A gearbox fork selects three ranges with a neutral between each pair. It slides on a fixed rail, which also has to hold it in whichever of the five places the driver leaves it.

Positions are from the case's split plane, right positive. The case has blind bores of 16 mm: the left one from −57 to −80 mm, the right one from 67 to 84 mm. The fork has a 16 mm bore and is 36 mm long. Its middle stops at 27, 10.5, −6, −22.5 and −39 mm. At −39 it meets the left case; at 27 the rail must stop it. In the fork's middle a 6 mm ball is pressed on the rail by a spring of 57 to 104 N, with 2 mm of travel.

The fork is moved with about 100 N, in splash oil. 300 a year.

Five resting places 16.5 mm apart call for five notches. I turn them as full rings, so the rail may stand at any angle and needs no key.

Each notch is 5.6 mm wide and 1.6 mm deep, with flanks about 39° to the axis. The ball then resists with roughly 0.8 of its spring force, 46 to 83 N before friction. That holds the fork against vibration but gives way to a hand lever.

The rail is 15.95 mm in diameter, for easy sliding in the fork's 16 mm bore. A 20 mm collar runs from 45 to 67 mm. Its left face stops the fork, whose end reaches 27 + 18 = 45 mm. Its right face rests on the case, and the left end has 0.3 mm to the floor of its bore, so closing the case traps the rail without screws.

C45 bar is turned, induction hardened against the ball, and ground where the fork slides.

CAD program (build123d, mm):

```python
"""Shift rail."""

import math
from build123d import *

def chamfered(points):
    """Turning outline (diameter, z) from corners (diameter, z) or (diameter, z, chamfer)."""
    outline = []
    for before, (d, z, *size), after in zip(points[-1:] + points[:-1], points, points[1:] + points[:1]):
        if not size or not size[0]:
            outline.append((d, z))
            continue
        for other in (before, after):
            share = size[0] / math.hypot((other[0] - d) / 2, other[1] - z)
            outline.append((d + (other[0] - d) * share, z + (other[1] - z) * share))
    return outline


def section(outline):
    """Half section of a turned piece, to revolve about Z."""
    with BuildSketch(Plane.XZ) as half:
        with BuildLine():
            Polyline(*[(d / 2, z) for d, z in outline], close=True)
        make_face()
    return half.sketch


WALL = 8
CASE_DEEP = 80
FLOOR = CASE_DEEP - WALL
POCKET_AT = {-1: FLOOR, 1: 81}
RAIL_D, RAIL_FACE, RAIL_DEEP = 16, {-1: 57, 1: 67}, {-1: 80, 1: 84}
GEAR_W = 15
GEAR_GAP = 1
SHIFT = 2 * GEAR_W + 3  # from one range to the next, with a neutral halfway; the places below are those with the fork at its right stop, which is the middle range
SLIDING_AT = {name: POCKET_AT[1] - k * (GEAR_W + GEAR_GAP) for k, name in enumerate(("middle", "high", "low"), 1)}  # the teeth's left ends
GROOVE_OFF = 6
RANGE_FORK_AT = SLIDING_AT["low"] - GROOVE_OFF
RANGE_FORK_HALF = RANGE_FORK_AT - 2 * SHIFT + RAIL_FACE[-1]
NOTCH = (5.6, 1.6)
SLIDING_D, RAIL_COLLAR_D = RAIL_D - 0.05, 20
NOTCH_FLOOR, NOTCHES = SLIDING_D - 2 * NOTCH[1], [RANGE_FORK_AT + k * SHIFT / 2 for k in range(-4, 1)]
RAIL_STOP = RANGE_FORK_AT + RANGE_FORK_HALF
SHIFT_RAIL = chamfered([(0, 0.3 - RAIL_DEEP[-1]), (SLIDING_D, 0.3 - RAIL_DEEP[-1], 1),
                        *[p for x in NOTCHES for p in ((SLIDING_D, x - NOTCH[0] / 2), (NOTCH_FLOOR, x - 0.8), (NOTCH_FLOOR, x + 0.8), (SLIDING_D, x + NOTCH[0] / 2))],
                        (SLIDING_D, RAIL_STOP), (RAIL_COLLAR_D, RAIL_STOP), (RAIL_COLLAR_D, RAIL_FACE[1]), (SLIDING_D, RAIL_FACE[1]), (SLIDING_D, RAIL_DEEP[1] - 1, 1), (0, RAIL_DEEP[1] - 1)])

with BuildPart() as rail:
    revolve(section(SHIFT_RAIL), Axis.Z)

result = rail.part
```
